Bond force in our wire bonder comes from a small moving coil, and this is the fixed outer part of its magnetic circuit. From the underside of the magnet, a neodymium ring of 20 x 3.2 x 10 mm, a 21 mm pole piece on top of it ends 25 mm up, and the coil, 27 mm across outside, hangs round both with its lower end 5 mm up and rises 7.2 mm; a 3 mm guide pin on the axis must be held firmly, since it centres magnet, pole piece and coil. The part stands on a shelf with two M3 screws from below, 34 mm apart and reaching 5 mm above the shelf, and its top passes through a 44 mm opening. The coil pushes with up to 4 N, the room is clean and dry, and output is 300 machines a year with one in each.

The flux has to return from the magnet's underside to the outside of the coil, so the part is a steel cup. I turn it from free-cutting 11SMnPb30 bar, which conducts flux well and machines quickly, and blacken it.

The bore is 28 mm, 0.5 mm clear of the coil all round. Any more would only widen the magnetic gap. The rim ends level with the pole piece, 25 mm above the magnet's seat.

The floor is 5 mm thick under the magnet. At the magnet's edge the flux crosses 2π x 10 x 5 = 314 mm² of steel, about the magnet's own 306 mm², so the floor is no bottleneck.

The wall is 6.5 mm thick, which makes room for the two M3 threads. The outside is then 41 mm and passes the 44 mm opening.

Cup and pin hole are made in one chucking, so that the coil runs true in its gap. The hole is 2.98 mm, a press fit for the pin.

The part in build123d (millimetres):

```python
"""Magnet pot. z = 0 is its underside, on the shelf; the magnet's underside lies 5 higher, at POT_FLOOR."""

from build123d import *

Z = Vector(0, 0, 1)
ADD = Mode.ADD
CUT = Mode.SUBTRACT
HERE = [Location()]


def seat(at, out=Z, across=None):
    """A place whose z axis points out of the work, as a screw's head does."""
    return Location(Plane(origin=at, z_dir=out, x_dir=across))


def raised(seats, by):
    return [s * Pos(0, 0, by) for s in seats]


PITCH = {1.6: 0.35, 2: 0.4, 2.5: 0.45, 3: 0.5, 4: 0.7, 5: 0.8, 6: 1, 8: 1.25}
PRESS = 0.02
GUIDE_D = 3
POT_FLOOR = 5
POT_SCREWS = [seat((x, 0, 0), -Z) for x in (-17, 17)]


def rounds(seats, d, z0, z1, mode=ADD):
    with Locations(*raised(seats, (z0 + z1) / 2)):
        Cylinder(d / 2, abs(z1 - z0), mode=mode)


def bores(seats, d, z0, z1):
    rounds(seats, d, z0, z1, CUT)


def taps(seats, d, depth):
    """Blind tapped holes, drilled three pitches past the thread."""
    bores(seats, d, -depth, 0.5)
    bores(seats, round(d - PITCH[d], 1), -depth - 3 * PITCH[d], -depth)


def outline(*corners):
    """A closed sketch through (u, v) or (u, v, corner radius)."""
    with BuildSketch(mode=Mode.PRIVATE) as sketch:
        Polygon(*[c[:2] for c in corners], align=None)
        for c in corners:
            if len(c) > 2 and c[2] > 0:
                fillet(sketch.vertices().sort_by_distance((*c[:2], 0))[0], c[2])
    return sketch.sketch


def turned(*profile, mode=ADD):
    revolve(Plane.XZ * outline(*profile), Axis.Z, mode=mode)


with BuildPart() as pot:
    turned((0, 0), (20.2, 0), (20.5, 0.3), (20.5, 29.7), (20.2, 30), (14, 30), (14, POT_FLOOR + 1), (10.4, POT_FLOOR + 1), (10.4, POT_FLOOR), (0, POT_FLOOR))
    bores(HERE, GUIDE_D - PRESS, 0, POT_FLOOR)
    taps(POT_SCREWS, 3, 7)

result = pot.part
```
